Design the closed lower end of a hydraulic lifting ram that stands on a 12 mm steel base plate, centred by a 24.5 mm hole; heights count from the plate's top. A steel ram tube, 56 mm outside and 48 mm inside, begins at 40 mm, the ram's piston comes to rest on the part at that height, and oil at up to 16 MPa enters from the side at 20 mm through a G1/4 valve with a hexagon 22 mm across flats, sealed by a 20.6 mm bonded washer. The ram works indoors, and 400 are needed a year.

Oil at 16 MPa on a 48 mm bore presses down with 29 kN, so the foot is a solid turned piece of S355, 66 mm across, that stands flat on its plate. A 24 mm spigot, 10 mm long, centres it and stays inside the plate's thickness.

- **Tube joint:** a socket 8 mm deep and 56.3 mm wide centres the tube for welding.
- **Oil path:** an 8 mm hole drops from the piston's face to meet the side port. About 14 mm of steel remains above and below the port's drilling.
- **Port face:** the washer needs a flat, so a 26 mm spot face is milled 3 mm deep. A full circle needs 2.7 mm on this diameter. It also clears the hexagon's corners, which measure 25.4 mm.

The G1/4 thread is cut after welding, so heat can't distort it.

The model, in CadQuery:

```python
"""Ram foot."""

import cadquery as cq

TUBE_D = 56
RAM_FOOT_H, RAM_FOOT_D, RAM_SPIGOT_D, RAM_SPIGOT_L, RAM_SOCKET = 40, 66, 24, 10, 8
PORT_Z, PORT_D, PORT_PITCH, PORT_L, OILWAY_D = 20, 13.16, 1.337, 13, 8  # G1/4, ISO 1179-1
SPOT_FACE_D = 26
PORT_X = 3 - RAM_FOOT_D / 2

r, spigot, socket = RAM_FOOT_D / 2, RAM_SPIGOT_D / 2, TUBE_D / 2 + 0.15
foot = (
    cq.Workplane("XZ")
    .polyline([
        (0, -RAM_SPIGOT_L),
        (spigot - 1, -RAM_SPIGOT_L),
        (spigot, 1 - RAM_SPIGOT_L),
        (spigot, 0),
        (r, 0),
        (r, RAM_FOOT_H + RAM_SOCKET),
        (socket, RAM_FOOT_H + RAM_SOCKET),
        (socket, RAM_FOOT_H),
        (0, RAM_FOOT_H),
    ])
    .close()
    .revolve(360, (0, 0, 0), (0, 1, 0))
)

oilway = (
    cq.Workplane("XY", origin=(0, 0, PORT_Z))
    .circle(OILWAY_D / 2)
    .extrude(RAM_FOOT_H - PORT_Z)
)

# Spot face, thread and core drilling, as (x, radius) about the port's axis
core = PORT_D - PORT_PITCH
port = (
    cq.Workplane("XZ", origin=(0, 0, PORT_Z))
    .polyline([
        (PORT_X - r, 0),
        (PORT_X - r, SPOT_FACE_D / 2),
        (PORT_X, SPOT_FACE_D / 2),
        (PORT_X, PORT_D / 2),
        (PORT_X + PORT_L, PORT_D / 2),
        (PORT_X + PORT_L, core / 2),
        (OILWAY_D / 2, core / 2),
        (OILWAY_D / 2 + 0.3 * core, 0),
    ])
    .close()
    .revolve(360, (0, 0, 0), (1, 0, 0))
)

result = foot.cut(oilway).cut(port)
```
